Please design the propeller that turns anticlockwise, seen from above, on a 25 g indoor toy quadcopter. Two of the four rotors use it, so we need 100,000 a year.

Heights are from the top of the motor can, on the shaft's axis:
- Shaft: 0.8 mm, plain, ends at 4 mm. The can's nose is 2.2 mm across and 0.5 mm high.
- Cage: wall at 15.2 mm radius; guard bars from 6 mm up over the axis.
- Screw bosses reach in to 13.2 mm radius, up to 1.3 mm high.

Each rotor lifts 6.2 gf in hover at about 40,000 rpm, and 1.4 times that at 47,000 rpm. The motor gives 0.4 mN m steadily. Blades will hit furniture. The owner fits spares by hand, and must tell this hand from the other by two small marks on top.

Blades that strike furniture should bend and spring back, so this is moulded in PP.

Three blades reach 13 mm radius, just inside the screw bosses. They are widest near 7 mm radius, and their angle falls from about 29° at the root to about 17° at the tip, because the tip moves faster. They are 0.8 mm thick along the shaft's axis, which is 0.70 mm square to the blade at the root and 0.76 mm at the tip, with a rounded nose and a thinned trailing edge. At 47,000 rpm a blade of 0.035 g, centred 7.4 mm out, pulls with 6 N; over 2 mm² at the root that is 3 MPa.

The hub grips the plain shaft with three flats 0.7 mm across, 0.1 mm tight, along some 3 mm. The shaft's end stops against a 0.5 mm cap, which sets the height and leaves 0.4 mm between stem and motor nose. A 0.4 mm vent lets air out as the hub goes on, and a cone at the mouth guides the shaft. Two shallow dots on top mark the hand.

The model, in FreeCAD:

```python
"""Anticlockwise propeller. z = 0 is the top of the hub, 4.5 mm above the top of the motor can."""

import math

import FreeCAD as App
import Part
from FreeCAD import Vector

GAP = 0.2
LEAD_IN = 0.3
PIP_D = 0.6
PIP_H = 0.15
PIP_PITCH = 1.2
HUB_D, HUB_H, STEM_D, STEM_END = 3.8, 2.6, 2.6, 3.6
HUB_CAP, HUB_VENT_D = 0.5, 0.4  # the shaft's end stops on the cap
HUB_DIMPLE_D = 1
HUB_BORE, HUB_GRIP = 0.85, 0.7  # three crush flats, 0.1 tight on the 0.8 shaft
PROP_R = 13
BLADES = 3
BLADE_CAMBER = 0.5
BLADE_CORNERS = [((0.8, 0.6), 0), ((7.5, 2.3), 12), ((PROP_R, 1.8), 1.4), ((PROP_R, -1.2), 1.4), ((6.6, -4.6), 2), ((0.8, -1.1), 0)]  # corner, radius
BLADE_T = 0.8  # along the shaft's axis; what fills in PP
BLADE_ROWS = [  # radius, height, blade angle, trailing and leading edge
    (0.5, -1, 30.5, -1.3, 0.8), (2.7, -1.1, 28, -2.6, 1.3), (4.9, -1.15, 25, -3.8, 1.8), (7.1, -1.2, 22, -4.5, 2.3),
    (9.3, -1.35, 20, -3.5, 2.3), (11.5, -1.5, 18.5, -2.2, 2.1), (13.7, -1.65, 17, -1.1, 1.9)]
AEROFOIL = [(0, 0.3), (0.07, 0.72), (0.18, 0.98), (0.5, 1), (0.84, 1), (0.94, 0.85), (1, 0.45)]  # share of the chord from the trailing edge, share of the thickness
BLADE_CHORD = (-5.5, -1, 3.5)
PIPS = {-1: 1, 1: 2}
Z_AXIS = Vector(0, 0, 1)


def blade_plan():
    """The blade's outline as a prism, half of it on each side of z = 0."""
    points = [Vector(*corner, -2 * STEM_END) for corner, _ in BLADE_CORNERS]
    plan = Part.Face(Part.makePolygon(points + points[:1])).extrude(Vector(0, 0, 4 * STEM_END))
    for corner, radius in BLADE_CORNERS:
        if radius:
            middle = Vector(*corner, 0)
            plan = plan.makeFillet(radius, [e for e in plan.Edges if e.CenterOfMass.distanceToPoint(middle) < 1e-4])
    return plan


def camber(row, y):
    """The height of a blade's middle surface."""
    _, height, angle, *_ = row
    rear, middle, _ = BLADE_CHORD
    return height + y * math.tan(math.radians(angle)) - BLADE_CAMBER * ((y - middle) / (rear - middle)) ** 2


def blade():
    """Twisted, cambered aerofoil sections, trimmed to the blade's outline."""
    sections = []
    for row in BLADE_ROWS:
        radius, _, _, trailing, leading = row
        chord = [(trailing + share * (leading - trailing), thick * BLADE_T / 2) for share, thick in AEROFOIL]
        top, bottom = ([Vector(radius, y, camber(row, y) + side * half) for y, half in chord] for side in (1, -1))
        curves = []
        for points in (top, bottom):
            curve = Part.BSplineCurve()
            curve.interpolate(points)
            curves.append(curve.toShape())
        sections.append(Part.Wire([
            curves[0],
            Part.LineSegment(top[-1], bottom[-1]).toShape(),
            curves[1],
            Part.LineSegment(bottom[0], top[0]).toShape()]))
    wing = Part.makeLoft(sections, True, False, False, 8)
    return wing.common(blade_plan())


def rotor():
    """An anticlockwise propeller without its marks."""
    hub = Part.makeCylinder(HUB_D / 2, HUB_H, Vector(0, 0, -HUB_H))
    hub = hub.makeFillet(0.15, [e for e in hub.Edges if abs(e.CenterOfMass.z) < 1e-6])
    stem = Part.makeCylinder(STEM_D / 2, STEM_END, Vector(0, 0, -STEM_END))
    propeller = hub.fuse(stem).removeSplitter()
    wing = blade()
    propeller = propeller.multiFuse([wing.rotated(Vector(), Z_AXIS, i * 360 / BLADES) for i in range(BLADES)])

    bottom = -HUB_CAP - STEM_END
    corner = Vector(HUB_GRIP / 2 / math.cos(math.pi / 3), 0, bottom)
    corners = [App.Rotation(Z_AXIS, angle).multVec(corner) for angle in (0, 120, 240)]
    flats = Part.Face(Part.makePolygon(corners + corners[:1])).extrude(Vector(0, 0, STEM_END))
    # the cylinder's seam is turned to the middle of a flat
    bore = Part.makeCylinder(HUB_BORE / 2, STEM_END, Vector(0, 0, bottom)).rotated(Vector(), Z_AXIS, 180)
    propeller = propeller.cut(bore.common(flats))

    vent = Part.makeCylinder(HUB_VENT_D / 2, STEM_END, Vector(0, 0, -STEM_END))
    dimple_h = HUB_DIMPLE_D / 2 / math.tan(math.radians(130 / 2))
    dimple = Part.makeCone(HUB_DIMPLE_D / 2, 0, dimple_h, Vector(), Vector(0, 0, -1))
    lead_in = Part.makeCone(HUB_GRIP / 2 + LEAD_IN, HUB_GRIP / 2 - 0.05, LEAD_IN + 0.05, Vector(0, 0, -STEM_END))
    return propeller.cut(vent).cut(dimple).cut(lead_in)


spin = 1

propeller = rotor() if spin > 0 else rotor().mirror(Vector(), Vector(0, 1, 0))
for i in range(PIPS[spin]):
    y = (i - (PIPS[spin] - 1) / 2) * PIP_PITCH
    propeller = propeller.cut(Part.makeCylinder(PIP_D / 2, PIP_H, Vector(HUB_D / 4 + GAP, y, -PIP_H)))

result = propeller
Part.show(result)
```
